Under the tail of a sweeping plate runs a small support roller that carries part of a clay thrower's head. This part holds the roller.

- Datum: the plate's flat underside and its sweep axis. The part is welded to the underside.
- The plate is 8 mm S355, but a spring's well in its top, 35 mm across, leaves only 3 mm above the roller and its holder. A 6 mm drain hole through the well's middle, over the roller and 210.5 mm from the sweep axis, must stay open.
- A fixed track lies 33 mm below the underside.
- The roller is 26 mm across and 12 mm wide. Its axis points at the sweep axis, 20 mm below the underside.
- Its 10 mm stud, 23 mm long with the last 12 mm threaded M10 × 1, leaves the roller away from the sweep axis, at 213.6 mm from it. A washer and nut go on the end.
- Up to 600 N upward from the track, over ±23° of sweep.
- Grit and damp; 1,000 a year.

The stud wants a flat face on both sides and one hole, which is a piece of plate standing on edge. At 10 mm thick it carries nearly all of the stud's plain length and leaves the thread for the washer and nut.

The hole is 10.2 mm, 20 mm from the welded edge. It is drilled, because it sets the roller's height and direction. The lug goes on 11 mm past the hole centre and ends 2 mm above the track, with 10 mm corner radii.

The roller's load acts about 12 mm to the side of the plate's middle, so 600 N bends it with 7 N m. At the hole, 17.8 mm of the 28 mm width is left, and the stress is about 24 MPa. Mild steel is enough, and it welds easily to the plate above.

The lug's roller side only just clears the drain hole, and a weld right along it would close the hole. Weld the outer side and both ends with 3 mm fillets, and leave the middle 12 mm of the roller side bare. The outer weld takes about 420 N, or 7 MPa. Even if the plate's 3 mm floor took all 7 N m on the roller side of the lug, where the drain hole leaves 22 mm of the 28 mm width, it would bend at about 210 MPa, 60% of what S355 yields at.

CAD program (FreeCAD, mm):

```python
"""Roller lug."""

import math

import FreeCAD as App
import Part
from FreeCAD import Vector

DECK_Z = 513
RIM_T = 3
FLOOR_Z = DECK_Z + RIM_T
MESH_T = 3
HOUSING_H = 88
HOUSING_Z = FLOOR_Z + MESH_T
BASE_T = 5
BASE_Z = HOUSING_Z + HOUSING_H + BASE_T
YAW_Z = 645
ROLLER_D = 26
LUG_T = 10


def lug(width, height, above, hole):
    """y = 0 is the welded edge; +y points down from the plate's underside, and height is how far down the hole's centre lies."""
    x = width / 2
    y = height + above
    r = above - 1
    m = r * (1 - math.sqrt(0.5))  # from the sharp corner to the middle of its arc, in x and in y
    outline = Part.Wire([
        Part.LineSegment(Vector(-x, 0, 0), Vector(x, 0, 0)).toShape(),
        Part.LineSegment(Vector(x, 0, 0), Vector(x, y - r, 0)).toShape(),
        Part.Arc(Vector(x, y - r, 0), Vector(x - m, y - m, 0), Vector(x - r, y, 0)).toShape(),
        Part.LineSegment(Vector(x - r, y, 0), Vector(-x + r, y, 0)).toShape(),
        Part.Arc(Vector(-x + r, y, 0), Vector(-x + m, y - m, 0), Vector(-x, y - r, 0)).toShape(),
        Part.LineSegment(Vector(-x, y - r, 0), Vector(-x, 0, 0)).toShape(),
    ])
    plate = Part.Face(outline).extrude(Vector(0, 0, LUG_T))
    return plate.cut(Part.makeCylinder(hole / 2, LUG_T + 2, Vector(0, height, -1)))


ROLLER_LUG = (28, YAW_Z - BASE_Z - ROLLER_D / 2, 11, 10.2)

result = lug(*ROLLER_LUG)
Part.show(result)
```
